A panel filter, 762 x 305 mm with a 20 mm rim, is pushed up from below against a horizontal face inside a sheet-metal gas housing. Design that face. The filter's gasket is 15 mm wide, runs along the middle of the rim and is squeezed from 8 to 5.5 mm, which takes about 1.25 kN in all. Around the filter's centre, the housing's front and rear walls are 310 mm apart and its ends 821 mm; the walls are 1.5 mm sheet and can still be cut. Above sits a fan wheel of 190 mm diameter with its axis running front to rear, centred across the width. It lies 84 to 143 mm behind the filter's centre, its lowest point is 9 mm above the gasket's plane once its rubber mounts have settled, and its blast must not strike the filter medium directly. The gas is dry nitrogen.

The gasket needs a flat, continuous land, so I cut a frame from 3 mm 304 by laser and leave it unfolded. It fills the 821 x 310 mm housing, and its opening matches the filter's clear area, 722 x 265 mm.

That leaves 22.5 mm of land along the front and rear. Four tabs on each long side, 20 mm wide and 240 mm apart, enter slots in the walls. They set the height and are welded over from outside, away from the sealing face. Tabs alone would let unfiltered gas slip past the plate's edge, so a gas-tight TIG seam joins the whole edge to walls and ends. It also holds the end lands, which have no tabs. It is laid from below in short runs, to keep the land flat, with legs of 2 mm at most: the gasket runs 5 mm from the front and rear walls, or 2.5 mm if the filter lies against one.

The gasket pushes with about 1250 / 2054 = 0.6 N/mm. On the tabs alone, taken as clamped there, the 3 mm land would bow about 0.4 mm between them; the seam holds its edge and leaves far less. On tabs alone, 1.5 mm sheet would bow eight times as much, more than the gasket's 2.5 mm squeeze, and it would warp more as the seam is laid.

Under the wheel a tongue, 320 x 110 mm, reaches in from the rear edge. It has 75 holes of 11 mm at 20 mm pitch, about 20% open, so it breaks the blast but still feeds the medium beneath. It clears the settled wheel by 6 mm.

CAD program (build123d, mm):

```python
"""Filter seat. The floor of the fan's chamber. A perforated tongue under the wheel keeps its blast off the medium."""

from build123d import *

SHEET = 1.5
PLATE = 3
CORNER = 3  # radius of laser-cut corners
PERF_D = 11
FILTER = (762, 305, 69)
FILTER_RIM = 20
FILTER_ROOM = FILTER[1] + 5  # between the walls that guide it
PLENUM_X = 412
PLENUM_IN = PLENUM_X - SHEET
SEAT_TAB, SEAT_TAB_XS = 20, (-360, -120, 120, 360)  # the seat's tabs stand in slots of both walls, and are welded over
BAFFLE_W, BAFFLE_D, BAFFLE_PITCH, BAFFLE_HOLES = 320, 110, 20, (15, 5)
CUT = Mode.SUBTRACT


def outline(*corners):
    """A polygon; a corner (u, v, r) is rounded, or chamfered where r is negative."""
    with BuildSketch(mode=Mode.PRIVATE) as shape:
        points = [corner[:2] for corner in corners]
        turn = sum(a[0] * b[1] - b[0] * a[1] for a, b in zip(points, points[1:] + points[:1]))
        Polygon(*(points if turn > 0 else points[::-1]), align=None)
        for corner in corners:
            if len(corner) == 3:
                (fillet if corner[2] > 0 else chamfer)(shape.vertices().sort_by_distance(corner[:2])[0], abs(corner[2]))
    return shape.sketch


x, y = (side / 2 - FILTER_RIM for side in FILTER[:2])
tongue = [(BAFFLE_W / 2, y), (BAFFLE_W / 2, y - BAFFLE_D), (-BAFFLE_W / 2, y - BAFFLE_D), (-BAFFLE_W / 2, y)]
with BuildPart() as seat:
    with BuildSketch():
        Rectangle(2 * PLENUM_IN, FILTER_ROOM)
        with Locations(*[(tab, 0) for tab in SEAT_TAB_XS]):
            Rectangle(SEAT_TAB, FILTER_ROOM + 2 * SHEET)
        add(outline(*[(*corner, CORNER) for corner in [(-x, -y), (x, -y), (x, y), *tongue, (-x, y)]]), mode=CUT)
        with Locations((0, y - BAFFLE_D / 2)), GridLocations(BAFFLE_PITCH, BAFFLE_PITCH, *BAFFLE_HOLES):
            Circle(PERF_D / 2, mode=CUT)
    extrude(amount=PLATE)

result = seat.part
```
